Carry every other piece of a tongue and groove hand plane, 2,000 a year, within 0.9 kg, under a 300 N push at a rear handle and 200 N down at a front knob. From the cutting edges on the centre plane, heights above the soles: two cutters, 8.06 x 2.8 mm with a central 3 x 1 mm keyway behind, lie at 45 degrees, 7.94 mm apart, edges 0.2 mm low, and must stop at 8.1 mm depth; two clamp levers load a 6.00 mm pin, 10.25 mm back and 22.1 mm up, with 2,140 N each; the knob (11.3 mm socket, M6 screw) sits 56.5 mm ahead, 18 mm up. On the near side, 18.3 mm out, a fence turns on a 7.98 x 10.15 mm shank with a 9.5 x 3.5 mm head, 24 mm back, locked by a 3.98 mm pin 63 mm ahead, carrying a clip, collar and spring 7.5 mm across and 9.3 mm high.

One casting keeps cutters, fence and handle in line, and grey iron in sand is affordable at 2,000 a year. It parts on the centre plane, with 1.5 degrees of draft.

A 7.94 mm rib sets the cutters apart. A ridge on each milled bed, 2.8 x 0.8 mm, runs in the cutter's keyway with 0.04 mm of play on the inner flank. The channel between the runners is 7.9 mm deep; with the edges 0.2 mm low, its roof stops the cut at 8.1 mm.

The lever pin's hole is 5.99 mm, a light press, because a heavy one could crack the iron. The fence's boss is bored 8.00 mm over a length of 10 mm, so a tightened shoulder screw still turns. Two lugs with a 9.3 mm gap guide the latch pin above and below its spring.

The closed grip is cored to walls of about 4 mm, which saves about 0.14 kg. Japan covers all but the working faces.

The part in build123d (millimetres):

```python
"""Body. x runs back, with the cutting edges at 68.5; z runs up, with the soles at 18.5; y is 0 on the centre plane, and the near side is -y."""

import functools
import math
from build123d import *

BOARD = 22.2
TONGUE = 7.94  # 5/16 inch; also the width of the rib between the cutters
GROOVE = TONGUE + 0.12  # the width of a cutter; the difference is room for glue
DEPTH = 7.9
CUTTER_Y = (TONGUE + GROOVE) / 2  # also how far the fence's face shifts
DRAFT = 1.5
SOLE_STOCK = 2.2
BED_ANGLE = 45
CUTTER_L = 69
CUTTER_T = 2.8
EDGE_X, CUT = 68.5, 0.2  # the edge stands CUT below the soles
KEYWAY_W = 3
KEY_W, KEY_H, KEY_U, KEY_END, KEY_RAMP = 2.8, 0.8, 19, 55, 2  # the ridge on the bed that runs in it
KEY_PLAY = 0.04  # at the ridge's inner flank, which keeps the cutter against the rib and so sets the tongue
KEY_Y = CUTTER_Y - KEYWAY_W / 2 + KEY_PLAY
FENCE_W = 22.4
NARROW = (FENCE_W - CUTTER_Y) / 2
REACH = 87  # from the pivot to each latch hole
TOE, HEEL, SOLE, HALF, SIDE_Z, CROWN_Z = -0.5, 220, 18.5, 11.85, 29.3, 32.7
CHANNEL, FAR_SIDE, FAR_H = TONGUE + 0.4, 11, 11.5  # the far runner is milled to run clear in the groove
NOSE_X, NOSE_Z, NOSE_R = 49, 15.8, 17
BED_L, BED_T, BED_KNEE, BED_FOOT = 57.5, 4, 33, (99.5, 28)
NOTCH_U, NOTCH_D = 15, 5.8  # a round-ended notch in the rib, so that the beds join it in solid iron
STOP_U, STOP_V = 50, 1.5  # a shoulder on the rib keeps the slack caps out of the cutters' way
PIVOT_X, PIVOT_Y = 92.5, -BOARD / 2 - NARROW
BOSS_R, BOSS_Z, BOSS_ROOT = 7, 32, 20
LATCH_X = PIVOT_X - REACH
LUG_R, GAP_Z0, GAP_Z1, GAP_Y = 5.3, 23, 32.3, -13
KNOB_X, SEAT_Z, SEAT_R = 12, 36.5, 11.5
SPIGOT_D, SPIGOT_H = 11, 3
RIB_EDGE, FRAME_T, FRAME_EDGE = 3, 7.6, 3.5  # the cutters pass the bow as they come out
RIB = [(16, 28, 0), (16, 35.5, 0), (47, 35.5, 35), (79, 51.5, 25), (105, 51.5, 0), (81.5, 28, 0)]
FRAME = [(88, 28, 0), (105, 46, 0), (121, 37, 25), (149, 37, 19), (154, 62.7, 20), (137.5, 99.5, 21), (160, 117.5, 21),
         (188, 109, 0), (185.5, 99.5, 0), (162.5, 106.5, 11), (149.5, 96.5, 11), (164.5, 64.7, 29), (159.5, 37, 1.5),
         (209.5, 37, 15), (213, 66, 0), (226, 58, 0), (235, 49, 0), (226, 39.5, 12), (219.5, 28, 0)]
GRIP_FRONT = [(229, 8.8, 41), (218.5, 9.3, 50), (207.5, 10.3, 66), (192, 11, 84.5), (183.5, 10.3, 95), (177, 9.5, 104), (170, 9.5, 113)]
GRIP_BACK = [(266, 42), (270.5, 49), (262, 54), (250, 60), (241.5, 71), (226.5, 93), (211, 106), (202.5, 120), (206.5, 131.5), (212.5, 139), (211, 146)]
GRIP_SECTIONS = 26
GRIP_FOOT = [(31, 209, 218, 2.5), (37, 210, 223.5, 3.6), (43, 211.5, 231, 5.8), (49, 212.5, 238, 8), (55, 212, 236, 7.8), (61, 213, 230, 5)]  # z, front, back, half width
FULLNESS, GRIP_EDGE = 0.76, 1.2
TOP_BALL, HEEL_BALL = (259, 54, 100), (246, 165, 120)  # x, z and radius of the crowns at its two ends
GRIP_X, GRIP_Z, GRIP_LEAN = 212.5, 82.5, 39  # the middle of the grip, and its lean from upright
CORE = [(-72, 5.5, 7.5, 5), (-41, 2.5, 8, 5), (-26, -0.3, 11.5, 6), (-4, 1.7, 11.9, 7), (24, -0.8, 10, 6.8), (42, 0.5, 10.5, 5.2)]
VENT_D, VENT_OFF = 5, -2.5
SCROLLS = [[(0, 7.5), (-1.5, 10), (-3.5, 14), (-3, 18), (0.5, 20.5), (3.8, 18.5), (3, 15.3), (0.3, 15.8)],
           [(-4, 21.5), (-1.5, 23.5), (1.5, 26), (2.5, 29), (0.5, 32), (-2.7, 31), (-2, 27.7)],
           [(1.4, 6), (2, 3.8), (4, 1.5), (4.6, 0), (4, -1.5), (2, -3.8), (1.4, -6)],
           [(2.8, 8), (4.5, 9.5), (5.8, 11.5), (6.3, 14.5)]]
BEAD_R, BEAD_H = 1.1, 0.55
CHEQUER, CHEQUER_ROWS, CHEQUER_COLUMNS, PIT_R, PIT_DEPTH = 1.5, range(-21, 25), range(-6, 8), 1, 0.2
AXLE_U, AXLE_V, AXLE_D = 23, 8.5, 6
AXLE_SEAT = AXLE_D - 0.01
PIVOT_D = 8
PIVOT_HEAD_D = 9.5
PIVOT_HEAD_H = 3.5
PIVOT_SEAT, PIVOT_BORE = BOSS_Z - PIVOT_HEAD_H, PIVOT_HEAD_D + 0.3
PIN_D = 4
KNOB_M = 6
BED = Pos(EDGE_X, 0, SOLE - CUT) * Rot(0, -BED_ANGLE, 0)
GRIP_PLACE = Pos(GRIP_X, 0, GRIP_Z) * Rot(0, -GRIP_LEAN, 0)
UP = (Align.CENTER, Align.CENTER, Align.MIN)
DOWN = (Align.CENTER, Align.CENTER, Align.MAX)


def on_bed(u, v, y=0):
    """The point u up the cutter from its edge and v above its face."""
    return (BED * Pos(u, y, v)).position


def bed_xz(u, v):
    return on_bed(u, v).X, on_bed(u, v).Z


def outline(corners):
    """A face from corners (x, y, radius)."""
    with BuildSketch() as sketch:
        with BuildLine():
            FilletPolyline([c[:2] for c in corners], radius=[c[2] for c in corners], close=True)
        make_face()
    face = sketch.face()
    return face if face.normal_at().Z > 0 else -face


def slab(corners, thickness, edge=0):
    """A cast plate on the centre plane, drafted to both sides, with its edges rounded."""
    with BuildPart() as plate:
        extrude(outline(corners), thickness / 2)
        draft(plate.faces().sort_by(Axis.Z)[1:-1], Plane.XY, DRAFT)
        if edge:
            fillet(plate.faces().sort_by(Axis.Z)[-1].edges(), edge)
        mirror(about=Plane.XY)
    return Plane.XZ * plate.part


@functools.cache
def plain_grip():
    """The near half of the grip, without its ornament."""
    front_line, back_line = Edge.make_spline(GRIP_FRONT), Edge.make_spline([(x, 0, z) for x, z in GRIP_BACK])
    with BuildPart() as part:
        for k in range(GRIP_SECTIONS + 1):
            x, half, z = front_line @ (k / GRIP_SECTIONS)
            front, back = Vector(x, 0, z), back_line @ (k / GRIP_SECTIONS)
            a, f = (back - front).length / 2, FULLNESS
            with BuildSketch(Plane((front + back) / 2, x_dir=back - front, z_dir=(back - front).cross(Vector(0, 1, 0)))):
                with BuildLine():
                    for w in (half, -half):
                        add(Edge.make_spline([(-a, 0), (-f * a, f * w), (0, w), (f * a, f * w), (a, 0)], [(0, 1.1 * w), (0, -1.1 * w)], parameters=[0, 1, 2, 3, 4], scale=False))
                make_face()
        loft()
        for x, z, radius in (TOP_BALL, HEEL_BALL):
            with Locations((x, 0, z)):
                Sphere(radius, rotation=(90, 0, 0), mode=Mode.INTERSECT)
        fillet([edge for face in part.faces().filter_by(GeomType.SPHERE) for edge in face.edges()], GRIP_EDGE)
        split(bisect_by=Plane.XZ)
    return part.part


def on_cheek(across, along):
    """A point of the grip's near cheek, and the normal there."""
    cheek = plain_grip().faces().sort_by(Axis.Y)[0]
    return cheek.find_intersection_points(Axis((GRIP_PLACE * Pos(across, -20, along)).position, (0, 1, 0)))[0]


@functools.cache
def scroll_paths():
    paths = []
    for scroll in SCROLLS:
        sunk = [BEAD_R + 0.2, *[BEAD_R - BEAD_H] * (len(scroll) - 2), BEAD_R + 0.2]
        for turn in (1, -1):
            paths.append(Edge.make_spline([on_cheek(turn * s, turn * t)[0] + Vector(0, depth, 0) for (s, t), depth in zip(scroll, sunk)]))
    return paths


def grip():
    with BuildPart() as part:
        add(plain_grip())
        add([Solid.sweep(Face(Wire.make_circle(BEAD_R, Plane(path @ 0, z_dir=path % 0))), path) for path in scroll_paths()])
        mirror(about=Plane.XZ)
    return part.part


def chequer():
    """The pits in both cheeks, wherever the scrolls leave room."""
    pit = Pos(0, 0, PIT_R - PIT_DEPTH) * Rot(0, -90, 0) * Solid.make_sphere(PIT_R)
    places = [on_cheek(column * CHEQUER, row * CHEQUER) for row in CHEQUER_ROWS for column in CHEQUER_COLUMNS if (row + column) % 2]
    pits = [Plane(spot, z_dir=normal) * pit for spot, normal in places if min(path.distance_to(spot) for path in scroll_paths()) > BEAD_R + PIT_R]
    return pits + [pit.mirror(Plane.XZ) for pit in pits]


@functools.cache
def grip_core():
    """The hollow of the grip, open at the heel and vented through the top; it runs on past both as core prints."""
    with BuildPart() as core:
        for z, middle, a, b in CORE:
            with BuildSketch(Plane.XY.offset(z)):
                with Locations((middle, 0)):
                    Ellipse(a, b)
        loft(ruled=True)
        with Locations((VENT_OFF, 0, CORE[-1][0])):
            Cylinder(VENT_D / 2, 19, align=UP)
    return GRIP_PLACE * core.part


@functools.cache
def body_casting():
    """The body as it is moulded: parted on the centre plane, with its mouth closed and stock on soles, beds and knob seat."""
    foot, top = SOLE - SOLE_STOCK, SEAT_Z + SPIGOT_H
    lug_y, lean = PIVOT_Y - LUG_R, math.tan(math.radians(DRAFT))
    box = lambda z: [(TOE, foot, 0), (HEEL, foot, 0), (HEEL, z, 0), (TOE, z, 0)]
    with BuildPart() as body:
        # Boss of the fence's pivot
        with BuildSketch():
            with Locations((PIVOT_X, PIVOT_Y)):
                Circle(BOSS_R)
            with Locations((PIVOT_X, -TONGUE / 2)):
                Rectangle(BOSS_ROOT, 1)
            make_hull()
        extrude(amount=top)
        add(slab(box(BOSS_Z - PIVOT_Y * lean), 60), mode=Mode.INTERSECT)
        # Sole bar with a crowned back
        with BuildSketch(Plane.YZ.offset(TOE - 1)):
            with BuildLine():
                ThreePointArc((-HALF, SIDE_Z), (0, CROWN_Z), (HALF, SIDE_Z))
                Polyline((HALF, SIDE_Z), (HALF, 0), (-HALF, 0), (-HALF, SIDE_Z))
            make_face()
        extrude(amount=HEEL - TOE + 2)
        # Knob seat, and the block of the latch lugs
        with Locations((KNOB_X, 0, SOLE)):
            Cylinder(SEAT_R, top, align=UP)
        back = 2 * LATCH_X - TOE
        extrude(outline([(TOE, 0, 0), (TOE - lug_y * lean, lug_y, LUG_R), (back + lug_y * lean, lug_y, LUG_R), (back, 0, 0)]), top + 1)
        add(slab(box(top), 60), mode=Mode.INTERSECT)
        # Beds, rib, bow and grip
        under = -CUTTER_T - BED_T
        bed = [(10, STOP_V, 0), (STOP_U, STOP_V, 0), (STOP_U + STOP_V, 0, 0), (BED_L, 0, 0), (BED_L, under, 3), (BED_KNEE, under, 6)]
        add(slab([*[(*bed_xz(u, v), r) for u, v, r in bed], (*BED_FOOT, 0)], 2 * HALF))
        add(slab(RIB, TONGUE, RIB_EDGE))
        add(slab(FRAME, FRAME_T, FRAME_EDGE))
        for z, x0, x1, half in GRIP_FOOT:
            with BuildSketch(Plane.XY.offset(z)):
                with Locations(((x0 + x1) / 2, 0)):
                    Ellipse((x1 - x0) / 2, half)
        loft()
        add(grip())
    return body.part


with BuildPart() as body:
    add(body_casting())
    add(grip_core(), mode=Mode.SUBTRACT)
    # Soles, the channel for the tongue, and the far side
    with Locations((HEEL / 2, 0, SOLE)):
        Box(HEEL + 4, 60, 5, align=DOWN, mode=Mode.SUBTRACT)
        Box(HEEL + 4, CHANNEL, DEPTH, align=UP, mode=Mode.SUBTRACT)
    with Locations((HEEL / 2, FAR_SIDE, SOLE)):
        Box(HEEL + 4, 2, FAR_H, align=(Align.CENTER, Align.MIN, Align.MIN), mode=Mode.SUBTRACT)
    # Throat and bed on each side of the rib
    for side in (1, -1):
        with BuildSketch(Plane.XZ.offset(side * TONGUE / 2)):
            with BuildLine():
                nose = CenterArc((NOSE_X, NOSE_Z), NOSE_R, 0, 90)
                Polyline(nose @ 1, (NOSE_X, 70), bed_xz(CUTTER_L, -CUTTER_T), bed_xz(-1, -CUTTER_T), nose @ 0)
            make_face()
        extrude(amount=30, dir=(0, -side, 0), mode=Mode.SUBTRACT)
        with BuildSketch(Plane.XZ.offset(side * (KEY_Y + KEY_W / 2))):
            Polygon(*[bed_xz(u, v - CUTTER_T) for u, v in ((KEY_U, 0), (KEY_END, 0), (KEY_END - KEY_RAMP, KEY_H), (KEY_U + KEY_RAMP, KEY_H))], align=None)
        extrude(amount=KEY_W / 2, both=True)
    with BuildSketch(Plane(BED * Pos(NOTCH_U / 2, 0, NOTCH_D / 2 - CUTTER_T) * Rot(90, 0, 0))):
        SlotCenterToCenter(NOTCH_U, NOTCH_D)
    extrude(amount=TONGUE / 2, both=True, mode=Mode.SUBTRACT)
    # Knob seat with its spigot, and the gap between the latch lugs
    with BuildSketch(Plane.XY.offset(SEAT_Z)):
        with Locations((KNOB_X, 0)):
            Rectangle(30, 60)
            Circle(SPIGOT_D / 2, mode=Mode.SUBTRACT)
    extrude(amount=5, mode=Mode.SUBTRACT)
    with Locations((LATCH_X, GAP_Y, GAP_Z0)):
        Box(20, 20, GAP_Z1 - GAP_Z0, align=(Align.CENTER, Align.MAX, Align.MIN), mode=Mode.SUBTRACT)
    # Holes; the knob's thread runs through into the channel
    for x, y, d in ((KNOB_X, 0, KNOB_M), (LATCH_X, PIVOT_Y, PIN_D), (PIVOT_X, PIVOT_Y, PIVOT_D)):
        with Locations((x, y, SOLE)):
            Cylinder(d / 2, 25, align=UP, mode=Mode.SUBTRACT)
    with Locations((PIVOT_X, PIVOT_Y, PIVOT_SEAT)):
        Cylinder(PIVOT_BORE / 2, 5, align=UP, mode=Mode.SUBTRACT)
    with Locations(on_bed(AXLE_U, AXLE_V)):
        Cylinder(AXLE_SEAT / 2, 2 * TONGUE, rotation=(90, 0, 0), mode=Mode.SUBTRACT)
    add(chequer(), mode=Mode.SUBTRACT)

result = body.part
```
